- Two of these carry a sliding conveyor rail across a table.
- Datum: the inner face of the left support plate. The right plate's inner face is at 518 mm.
- Each plate is 12 mm aluminium with a seat of 16 mm diameter, 4 mm deep, and a 6.6 mm hole through on the same axis.
- A linear ball bush for a 16 mm shaft runs along it, at 10 mm/s.
- Two rubber stop rings of 15.6 mm bore must grip it.
- Load on each rod: 30 N down or 25 N up, anywhere along the span. Sag should stay under 0.2 mm.
- Indoor use, some dust. 200 a year.

Balls run directly on this rod, so its surface must be hard and ground. I use hardened 16 mm shafting as bought and leave the diameter alone.

Sag decides whether 16 mm is enough. Taken as simply supported, 30 N at mid-span gives 30 x 518³ / (48 x 210,000 x 3,217) = 0.13 mm, inside the 0.2 mm allowed.

The rod is cut to 526 mm, which is the 518 mm between the plates plus 4 mm of seat at each end. This takes an abrasive wheel, as the hard skin would ruin a saw's teeth. The seats locate it. Each end has an M6 thread, 10 mm deep, so a screw through the plate pulls the rod to the bottom of its seat and the rod ties both plates together. The threads lie in the softer core under the hard skin. There are no grooves for the stop rings, as they grip by their stretch.

Each end has a chamfer of 1 mm x 45°, ground on after the cut. A plain end would be 0.4 mm wider than the stop rings' bore, and its sharp edge could cut them and harm the ball bush's seals and balls when these are pushed on. The chamfer narrows the end to 14 mm, less than the rings' 15.6 mm, and leaves 3 mm of full diameter in the seat.

The model, in FreeCAD:

```python
"""Guide rod, along z from its left end; the left plate's inner face is at z = 4."""

import FreeCAD as App
import Part
from FreeCAD import Vector

X, Z = Vector(1, 0, 0), Vector(0, 0, 1)
CAB_W = 576
CAB_X = -CAB_W / 2
EDGE_X = CAB_X + 250
BRACKET_X = -556
ROD_D = 16
ROD_SEAT = 4
THREAD = {3: (0.5, 3.4, 6.5), 4: (0.7, 4.5, 8.5), 5: (0.8, 5.5, 9.5), 6: (1, 6.6, 11), 8: (1.25, 9, 14.5), 10: (1.5, 11, 17.5), 12: (1.75, 13.5, 20)}


def tapped_hole(d, depth, blind):
    """A thread, and under a blind one the rest of its core hole."""
    pitch = THREAD[d][0]
    core, floor = (d - pitch) / 2, depth + 2 * pitch
    hole = Part.makeCylinder(d / 2, depth, Vector(0, 0, 0), -Z)
    if blind:
        drill = Part.makeCylinder(core, floor, Vector(0, 0, 0), -Z)
        tip = Part.makeCone(core, 0, 0.6 * core, Vector(0, 0, -floor), -Z)
        hole = hole.multiFuse([drill, tip]).removeSplitter()
    return hole


CROSS_L = EDGE_X - BRACKET_X

length = CROSS_L + 2 * ROD_SEAT
rod = Part.makeCylinder(ROD_D / 2, length)
rod = rod.makeChamfer(1, [e for e in rod.Edges if isinstance(e.Curve, Part.Circle)])  # leads the ball bush and stop rings on
hole = tapped_hole(6, 10, True)
rod = rod.cut(hole.translated(Z * length))
rod = rod.cut(hole.rotated(Vector(0, 0, 0), X, 180))

result = rod
Part.show(result)
```
